750 a year of these shafts turn the cutting discs of a mower at 3,000 rpm, in both directions. Heights count up from the blades' lower face.

From the bottom: two skid bearings of 10 bore at -2.5 to 9.5, held on by an M4 screw from below and removed for service; a disc hub of 10 bore at 10 to 19.5 with a 3 mm cross hole at 15.5; a lip seal for 10 mm at 22 to 27; a 6000 bearing (10 × 26 × 8) at 27 to 35; a motor rotor of 14 bore at 41 to 55, which is bonded; and a 688 bearing (8 × 16 × 5) at 62 to 67. The motor's hollow is 30 mm wide.

Peak torque is 0.45 Nm. If a disc snags, the mower pushes with 220 N sideways at height -6. Wet grass and sap reach everything below the seal.

The shaft has to take parts from both ends, so its diameter is largest in the middle. I turn it from 303 stainless, which cuts freely and stands wet grass.

A collar of 17 mm at 37 to 41 stops the rotor, which slides down from above. The seat is 13.97 mm, which leaves 0.03 mm for the adhesive. The top steps down to 8 mm for the small bearing. From below, the 6000 bearing goes up to a 14 mm shoulder at 35.

Below the seal the shaft is 9.98 mm, so the hub and skid bearings slip off by hand. A 3 mm cross hole takes the hub's pin, which holds in both directions. An M4 thread, 8.8 mm deep, takes the end screw; its drilled hole ends 4 mm short of the pin.

The pin hole is the weak section. The snag gives 220 × 21.5 = 4.7 Nm there, or about 98 MPa.

The model, in build123d:

```python
"""Spindle."""

import math
from build123d import *

BEARINGS = {"688": (8, 16, 5), "6000": (10, 26, 8), "6802": (15, 24, 5), "6805": (25, 37, 7), "6900": (10, 22, 6)}
SLIDE_PLAY = 0.02
HUB_PIN_Z = 15.5
SKID_Z = -6
CAN_Z = (21, 68)
STATOR = (50, 30, 37, 22)


def outline(corners, inset=0.0, plane=Plane.XY):
    """A face through anticlockwise corners (u, v) or (u, v, radius), drawn in by inset."""
    spots = [Vector(*c[:2]) for c in corners]
    turns = []
    for corner, a, b, c in zip(corners, spots[-1:] + spots, spots, spots[1:] + spots[:1]):
        u, v = (b - a).normalized(), (c - b).normalized()
        n, m = Vector(-u.Y, u.X), Vector(-v.Y, v.X)
        turn = math.atan2(u.cross(v).Z, u.dot(v))
        r = math.copysign(corner[2], turn) if len(corner) > 2 else 0
        if r:
            centre = b - u * r * math.tan(turn / 2) + n * r
            turns.append([centre - way * (r - inset) for way in (n, (n + m).normalized(), m)])
        else:
            turns.append([b + (n + m) * inset / (1 + n.dot(m))])
    edges = []
    for here, ahead in zip(turns, turns[1:] + turns[:1]):
        if len(here) == 3:
            edges.append(Edge.make_three_point_arc(*here))
        if (ahead[0] - here[-1]).length > 1e-6:
            edges.append(Edge.make_line(here[-1], ahead[0]))
    return plane * Face(Wire(edges))


def section(corners, inset=0.0):
    """Half a section (radius, z) of a round piece."""
    return outline(corners, inset, Plane.XZ)


SEAL_Z = CAN_Z[0] + 1
LOW_BEARING_Z = SEAL_Z + 5
TOP_BEARING_Z = CAN_Z[1] - 6
ROTOR_Z, ROTOR_BORE = STATOR[2] + 4, 14
SKID_BEARINGS = [SKID_Z + 3.5 + k * BEARINGS["6900"][2] for k in (0, 1)]
SPINDLE_TIP = SKID_BEARINGS[0] + 0.2
SPINDLE_THREAD = 8.8


def spindle_profile():
    shoulder, top, seat = LOW_BEARING_Z + BEARINGS["6000"][2], TOP_BEARING_Z + BEARINGS["688"][2], ROTOR_BORE / 2 - 0.015
    tip, slip = SPINDLE_TIP, 5 - SLIDE_PLAY / 2
    return [(2, tip), (slip - 0.5, tip), (slip, tip + 0.8), (slip, CAN_Z[0] - 1), (5, CAN_Z[0]), (5, shoulder), (7, shoulder), (7, ROTOR_Z - 4), (8.5, ROTOR_Z - 4), (8.5, ROTOR_Z), (seat, ROTOR_Z), (seat, TOP_BEARING_Z - 1.5), (seat - 0.5, TOP_BEARING_Z - 0.5),
            (5, TOP_BEARING_Z - 0.5), (5, TOP_BEARING_Z), (4, TOP_BEARING_Z), (4, top - 0.5), (3.6, top), (0, top), (0, tip + 12), (1.65, tip + 11), (1.65, tip + SPINDLE_THREAD), (2, tip + SPINDLE_THREAD)]


with BuildPart() as spindle:
    revolve(section(spindle_profile()), Axis.Z)
    with Locations(Plane.XZ * Pos(0, HUB_PIN_Z)):
        Hole(3 / 2)

result = spindle.part
```
